The front of a two-stroke's crankcase is closed by a rubber lip seal for a 40 mm shaft, but the crankshaft there is only 30 mm. We need the running surface between them.

Take the front face of the ball bearing's inner ring as datum. That ring is 38 mm outside and sits on the same 30 mm seat, which continues 15 mm forward. The seal occupies 3 to 10 mm ahead of the datum and is pushed over your part from the front. The propeller hub begins at 16 mm. The bearing's outer ring and balls must not be touched.

The shaft turns at 4,100 rpm, and the part must turn with it and let no mixture pass underneath. Oil mist is inside, dust and rain outside. 1,500 engines a year.

At 4,100 rpm a 40 mm surface passes the lip at 8.6 m/s, so its finish and hardness decide how long the seal lasts. With dust at the lip, soft steel would soon be grooved. I turn a ring from C45 bar, induction-harden its 40 mm diameter to 55 HRC, about 1 mm deep, then bore it and grind that diameter where the lip runs.

It is 14 mm long, which leaves 2 mm to the hub. The full diameter covers 1 to 11 mm ahead of the bearing, more than the seal's width. In front it tapers to 37 mm over 3 mm. A shorter taper to 38.6 mm would end 1.6 mm too wide: the relaxed lip of a 40 mm seal can be smaller than that, and the front edge might cut it.

The bore is 29.96 mm for a 30 mm shaft. The press fit drives the collar and closes the gap under it. A lead-in at the rear of the bore starts it straight. The rear face narrows to 38 mm, the size of the inner ring, so it bears on that ring alone.

CAD program (build123d, mm):

```python
"""Seal collar. The origin is on the axis at the front face and z runs aft, so the bearing's face is at z = 14."""

import math
from build123d import *

Z = Vector(0, 0, 1)


def bends(corners, inset, closed):
    """For each corner (u, v, radius) of a line moved to its left by inset: its point, or three points of its arc."""
    points, out = [Vector(*corner[:2]) for corner in corners], []
    for k, (point, corner) in enumerate(zip(points, corners)):
        before, after = point - points[k - 1], points[(k + 1) % len(points)] - point
        before = (before if closed or k > 0 else after).normalized()
        after = (after if closed or k < len(points) - 1 else before).normalized()
        half = math.atan2(before.cross(after).Z, before.dot(after)) / 2
        left, way = Z.cross(before + after).normalized(), math.copysign(1, half)
        point = point + left * inset / math.cos(half)
        if len(corner) > 2 and corner[2]:
            radius = corner[2] - way * inset
            reach = radius * math.tan(abs(half))
            out.append([point - before * reach, point + left * way * radius * (1 / math.cos(half) - 1), point + after * reach])
        else:
            out.append([point])
    return out


def face_of(corners):
    edges = []
    for corner, following in zip(corners, corners[1:] + corners[:1]):
        if len(corner) == 3:
            edges.append(Edge.make_three_point_arc(*corner))
        edges.append(Edge.make_line(corner[-1], following[0]))
    face = Face(Wire(edges))
    return face if face.normal_at().Z > 0 else -face


def outline(corners, inset=0, closed=True):
    """A polygon with rounded corners; an inset shrinks it if they run anticlockwise."""
    return face_of(bends(corners, inset, closed))


def turned(profile, axis=Axis.Z):
    """A solid of revolution from corners (radius, place along the axis)."""
    return Solid.revolve((Plane.XZ if axis == Axis.Z else Plane.XY) * outline(profile), 360, axis)


SEAL_COLLAR = [(14.98, 0), (18.5, 0), (20, 3), (20, 13), (19, 14), (15.5, 14), (14.98, 13)]  # pressed on against the ball bearing's inner ring

with BuildPart() as collar:
    add(turned(SEAL_COLLAR))

result = collar.part
```
